The battery tray's last minus contact, 20,000 a year, presses on an AA cell and hands its current, up to 2.4 A, to a lead outside the wall. A brass eyelet on the cell's own axis rivets it to the wall and carries the current through. The eyelet is 2.5 mm thick with a 4 mm flange, and the riveting anvil, 5 mm across, has to reach that flange from the cell's side after the contact is in place. Between wall and cell there are 4.1 mm with the longest cell and about 5.4 mm with a short one. Aim for 6 to 9 N.

Because the anvil must come down through the spring, the coils can't narrow toward the cell. They stay at 3 mm radius, which leaves 5.4 mm inside, enough for the 5 mm tool.

The wire begins as a small eye in the middle of the base, 2.6 mm inside, so the eyelet clamps it flat on the wall. From there it swings out to a closed half turn, rises through three turns, and closes with another flat half turn that sits square on the cell.

With 0.6 mm wire the rate is 79,000 x 0.6^4/(8 x 6^3 x 3) = 2.0 N/mm. Free height is 8.7 mm, so the longest cell meets 9.1 N, a shade over the aim, and a short one about 6.5 N. A straight coil can't nest, but its four turns stack to only 3.0 mm, five wires where they start and end, and that is still 1.1 mm inside the 4.1 mm. The spring steel is nickel-plated for the contact.

The model, in CadQuery:

```python
"""End spring."""

import math
import cadquery as cq

BAY_PITCH = 15.4
WIRE_D, SPRING_EYE_R, SPRING_BASE_R, SPRING_PITCH = 0.6, 1.6, 4, 2.7  # 6 to 9 N on a cell
SPRING_RADII, SPRING_TIP_R = (3.7, 3.4, 3.1, 2.8, 2.5, 2.2), 1.9  # one for each half turn
END_SPRING_R = 3  # the minus spring doesn't narrow: its eyelet and a 5 mm anvil pass through it


def polar(radius, degrees):
    return radius * math.cos(math.radians(degrees)), radius * math.sin(math.radians(degrees))


def spring_course(linked):
    """A contact spring as the wire is formed: start, heading in degrees, and steps (angle, radius, pitch) or (length,)."""
    cone = [(180, radius, SPRING_PITCH) for radius in SPRING_RADII] + [(180, SPRING_TIP_R, 0)]
    eye = [(90, SPRING_EYE_R, 0), (180, SPRING_EYE_R, 0)]
    if not linked:  # its eye lies within its own base
        closed = (180, END_SPRING_R, 0)
        return (0, -SPRING_EYE_R), 0, [*eye, (180, (SPRING_EYE_R + END_SPRING_R) / 2, 0), closed, *[(180, END_SPRING_R, SPRING_PITCH)] * len(SPRING_RADII), closed]
    slant = math.degrees(math.asin((SPRING_BASE_R - SPRING_EYE_R) / BAY_PITCH))  # its tail ends in an eye at the next bay
    x, y = polar(SPRING_EYE_R, 180 - slant)
    return (BAY_PITCH + x, y), 270 - slant, [*eye, (BAY_PITCH * math.cos(math.radians(slant)),), (180, SPRING_BASE_R, 0), *cone]


linked = False

(x, y), heading, steps = spring_course(linked)
points = [cq.Vector(x, y, WIRE_D / 2)]
for step in steps:
    here = points[-1]
    if len(step) == 1:
        points += [here + cq.Vector(*polar(step[0] * k / 12, heading), 0) for k in range(1, 13)]
        continue
    angle, radius, pitch = step
    centre = here + cq.Vector(*polar(radius, heading + 90), 0)
    points += [centre + cq.Vector(*polar(radius, heading - 90 + turn), pitch * turn / 360) for turn in range(30, angle + 1, 30)]
    heading += angle

path = cq.Workplane("XY").spline(points)
spring = (
    cq.Workplane(cq.Plane(origin=points[0], normal=path.val().tangentAt(0)))
    .circle(WIRE_D / 2)
    .sweep(path, auxSpine=path.translate((0, 0, WIRE_D)))
)

result = spring
```
